The hood of a built-in grill turns on two pivots. This part closes its right end, carries it on the pivot and stops it at both ends of its swing.

Datum: the pivot's axis; sizes in mm forward and up.
- Skin, welded to it: front face at 399, from 88 below to 21 above; then 395 long at 42 degrees and 205 long falling 25 degrees, both measured to the corner where they would meet; a crown of radius 290 rounds it.
- A 12 mm bronze journal; a bolt for a spring post, M5, 21 behind and 42 up, pulling with about 115 N.
- A 16 mm spit crosses 95 forward and 8 up when the hood is shut.
- 3 mm bumpers with 4 mm holes sit 8.5 inside the outer face. Shut, they land on a ledge 91 below. Open, at 95 degrees, they land on a ledge edge of radius 3, centred 165 behind and 94 below.
- A fixed spring hook, 93 from the pivot, stands out to within 13.6 of the plate's inner face.
- Hood 12 kg; outdoors, visible; 1,500 a year.

Everything here hangs on one outline and a few holes in exact positions, so I cut a flat plate by laser. It is 304, 1.5 mm thick, with the skin's profile as its edge, welded to the skin and polished together with it.

The pivot hole is 12.3 mm for the 12 mm journal, and the post's hole is 5.5 mm. The spit gets a notch 22 mm wide, open at the bottom, which leaves 3 mm on each side. As the spit lies almost level with the pivot, the notch comes down over it nearly straight.

Two flanges, 14 mm deep and 90 mm long, are bent inward to carry the bumpers, one at the foot and one on the back edge. Reliefs at their ends keep the bends from tearing the plate. When the hood opens, the back flange swings past the spring's hook, and at 14 mm deep, 12.5 mm of that inside the plate, it would clear it by only 1.1 mm, too little for bent sheet and a wire spring. It therefore starts 110 mm from the pivot, outside the hook's 93 mm.

The part in OpenSCAD (millimetres):

```openscad
// Right hood end. x runs right from the grill's middle, y to the back and z up; the pivot's axis lies at y = 402, z = 374.

$fn = 96;
eps = 0.01;

T = 1.5;     // structure
SKIN = 1.2;  // skins and covers
HALF = 533;
DECK = 283;
DECK_BACK = 570;
HOOD_FRONT = 3;
HOOD_FOOT = 286;
CREASE = 395;
CREASE_R = 10;
CROWN_R = 290;
RISE = 42;
RISE_L = 395;
FALL = 25;
FALL_L = 205;
PIVOT = [402, 374];
EAR_R = 17;
JOURNAL_D = 12;
SPIT_Y = 307;
SPIT_Z = 382;
SPIT_W = 22;
BUMPER_Y = 65;
BUMPER_H = HOOD_FOOT - DECK;
STOP_W = 14;
STOP_L = 90;
STOP_X = 524.5;
HOOD_POST = [423, 416];

function step(point, angle, length) = point + length * [cos(angle), sin(angle)];

function heading(a, b) = atan2(b[1] - a[1], b[0] - a[0]);

APEX = step([HOOD_FRONT, CREASE], RISE, RISE_L);
TAIL = step(APEX, -FALL, FALL_L);
EDGE = heading(PIVOT, TAIL) + asin(EAR_R / norm(TAIL - PIVOT));  // slope of the hood's back edge
DECK_NOSE = [DECK_BACK - 2 * T, DECK - 2 * T];
STOP_OUT = EAR_R + BUMPER_H + 2 * T;
STOP = step(step(PIVOT, EDGE - 90, EAR_R), EDGE, sqrt(pow(norm(DECK_NOSE - PIVOT), 2) - pow(STOP_OUT, 2)));

// The points of one corner's arc, a degree apart
function arc(before, point, after, r) =
    let (
        h = heading(before, point),
        turn = (heading(point, after) - h + 540) % 360 - 180,
        side = sign(turn),
        centre = step(step(point, h, -r * tan(abs(turn) / 2)), h + 90 * side, r),
        n = ceil(abs(turn))
    )
    [for (k = [0:n]) step(centre, h - 90 * side + turn * k / n, r)];

// A polygon of [point, radius] corners; radius 0 leaves a corner sharp.
module rounded(corners) {
    n = len(corners);
    polygon([
        for (i = [0:n - 1])
            let (point = corners[i][0], r = corners[i][1])
            each r == 0
                ? [point]
                : arc(corners[(i + n - 1) % n][0], point, corners[(i + 1) % n][0], r)
    ]);
}

under = PIVOT[1] - EAR_R;
ear = [TAIL[0] - (TAIL[1] - under) / tan(EDGE), under];
knees = [[198, HOOD_FOOT], [SPIT_Y - SPIT_W / 2, under]];
notch = [for (side = [-1, 1]) [SPIT_Y + side * SPIT_W / 2, SPIT_Z]];
heel = [SPIT_Y + SPIT_W / 2, under];

// [start, slope] of the edges that carry flanges
back = [step(TAIL, EDGE, -15), EDGE];
foot = [[BUMPER_Y - 20 + STOP_L, HOOD_FOOT], 0];

module sheet() {
    difference() {
        rounded([
            [knees[0], 8],
            [knees[1], 8],
            [notch[0], 0],
            [notch[1], 0],
            [heel, 4],
            [ear, EAR_R],
            [TAIL, 2 * SKIN],
            [APEX, CROWN_R],
            [[HOOD_FRONT, CREASE], CREASE_R + SKIN],
            [[HOOD_FRONT, HOOD_FOOT], 2 * SKIN],
        ]);
        for (hole = [[[SPIT_Y, SPIT_Z], SPIT_W], [PIVOT, JOURNAL_D + 0.3], [HOOD_POST, 5.5]])
            translate(hole[0]) circle(d = hole[1]);
    }
}

// y points into the sheet, z runs down or forward along the edge
module along(edge) {
    translate([HALF, edge[0][0], edge[0][1]])
        rotate([edge[1] + 90, 0, 0])
            children();
}

module relief() {
    translate([-T - eps, -4, -T])
        cube([2 * T + 2 * eps, 8, STOP_L + 2 * T]);
}

// these flanges carry the bumpers; the back one ends short of the spring's hook
module flange() {
    linear_extrude(STOP_L)
        rounded([
            [[-STOP_W, 0], 0],
            [[0, 0], 2 * T],
            [[0, 4 + eps], 0],
            [[-T, 4 + eps], 0],
            [[-T, T], T],
            [[-STOP_W, T], 0],
        ]);
}

difference() {
    union() {
        difference() {
            translate([HALF - T, 0, 0])
                rotate([90, 0, 90])
                    linear_extrude(T) sheet();
            for (edge = [back, foot])
                along(edge) relief();
        }
        for (edge = [back, foot])
            along(edge) flange();
    }
    for (seat = [[STOP, EDGE], [[BUMPER_Y, HOOD_FOOT], 0]])
        translate([STOP_X, seat[0][0], seat[0][1]])
            rotate([seat[1], 0, 0])
                cylinder(r = 2, h = 2 * T + 2 * eps, center = true);
}
```
